In a four-stage joint drive, this part links the first and third gears. It turns freely on the slow output shaft's stem, which is pushed in from above after this part is in place. Heights count from the top of a locating pad, 8.8 mm across, round that axis; a third of its rim is cut away toward those two gears.

- Stem: 2.97 mm, with a square shoulder down to a 2.53 mm end.
- Driven by 14 teeth, module 0.25, 20°, 10.4 mm away, height -0.45 to 1.2 mm. The wheel under those teeth ends at -0.45 mm.
- Drives 65 teeth, module 0.25, on the same distant axis, height 1.25 to 3.15 mm.
- The output wheel begins at 3.65 mm.
- It must wait on centre for the stem without a fixture.
- 0.10 N m at a stalled joint, about 960 rpm at most.
- Yearly need: 22,000.

With both meshes at 10.4 mm and module 0.25, the sums of teeth come to 83: a wheel of 69 and a pinion of 18. The pinion has to surround the stem. Its bore is 3.03 mm and its tooth roots lie at a radius of 2.01 mm, which leaves 0.5 mm of steel. With 14 teeth the roots would meet the bore.

A recess in the underside, 9.0 mm across and 0.3 mm deep, drops over the pad with 0.1 mm of radial play, or 0.19 mm straight away from the other two gears, as the pad's rim is missing on their side. The stem's end finds the bore, but its shoulder has only 0.03 mm of radial room there and could catch on a sharp upper edge. That edge therefore has a chamfer of 0.2 mm. It widens the room at the mouth to 0.23 mm, more than the gear can stray, and leaves 0.3 mm of steel inside the tooth roots. The web above the recess is still 0.6 mm thick.

The wheel is 0.9 mm high and, lying on the pad, clears the wheel below by 0.15 mm. At stall the pinion's teeth carry 0.10 / 0.00225 = 44 N, so the steel is 16MnCr5, case-hardened. Metal injection forms both sets of teeth, the bore with its chamfer and the recess in one shot.

The part in CadQuery (millimetres):

```python
"""Second gear. The top of the pad, from which the brief's heights count, lies at z = 3.3; the gear is drawn 0.05 above it."""

import math
import cadquery as cq

PIN_Y = 10.4
PIN_D = 2
MOTOR_Y = 20.65
BUSH_BORE = 3
STEM_D = BUSH_BORE - 0.03
STAGES = [(0.3, 12, 56), (0.25, 14, 69), (0.25, 18, 65), (0.4, 11, 41)]  # module, pinion, wheel: 310 to 1
AXES = (MOTOR_Y, PIN_Y, 0, PIN_Y, 0)  # from the motor to the output
SHIFT, BACKLASH = 0.3, 0.06
CLUSTERS = [(1.95, 2.85, 4.5), (3.05, 3.95, 6.5), (4.55, 6.45, 11.35)]  # wheel from, wheel to, pinion to
GEAR_BORES = (PIN_D + 0.05, STEM_D + 0.06, PIN_D + 0.05)
PAD_D, PAD_RECESS = 8.8, 0.3  # the second gear lies on a pad of the deck, which also centres it for the stem
STEM_LEAD = 0.2  # chamfer at the bore's upper edge, which leads the stem's shoulder in


def polar(r, degrees):
    return r * math.cos(math.radians(degrees)), r * math.sin(math.radians(degrees))


def teeth(z, module, count, shift):
    """Involute spur teeth of 20 degrees, the first one on +x."""
    pitch, angle = module * count / 2, math.radians(20)
    base, tip, root = pitch * math.cos(angle), pitch + module * (1 + shift), pitch - module * (1.25 - shift)
    thickness = module * (math.pi / 2 + 2 * shift * math.tan(angle)) - BACKLASH / 2

    def half(r):
        a = math.acos(min(base / r, 1))
        return math.degrees(thickness / (2 * pitch) + math.tan(angle) - angle - math.tan(a) + a)

    middle = (root + tip) / 2
    outline = cq.Workplane("XY", origin=(0, 0, z)).moveTo(*polar(root, -half(root)))
    for k in range(count):
        at = 360 * k / count
        if k > 0:
            outline = outline.lineTo(*polar(root, at - half(root)))
        outline = (
            outline.threePointArc(polar(middle, at - half(middle)), polar(tip, at - half(tip)))
            .lineTo(*polar(tip, at + half(tip)))
            .threePointArc(polar(middle, at + half(middle)), polar(root, at + half(root)))
        )
    return outline.close()


def wheel_shift(k):
    """The profile shift that brings the wheel of stage k to its pinion."""
    module, pinion, wheel = STAGES[k]
    return abs(AXES[k] - AXES[k + 1]) / module - (pinion + wheel) / 2 - SHIFT


k = 1

low, step, top = CLUSTERS[k]
wheel = teeth(low, STAGES[k][0], STAGES[k][2], wheel_shift(k)).extrude(step - low)
pinion = teeth(step, STAGES[k + 1][0], STAGES[k + 1][1], SHIFT).extrude(top - step)

result = (
    wheel.union(pinion)
    .faces(">Z")
    .workplane(origin=(0, 0, 0))
    .cskHole(GEAR_BORES[k], GEAR_BORES[k] + 2 * STEM_LEAD, 90)
    .faces("<Z")
    .workplane(origin=(0, 0, 0))
    .circle((PAD_D + 0.2) / 2)
    .cutBlind(-PAD_RECESS)
)
```
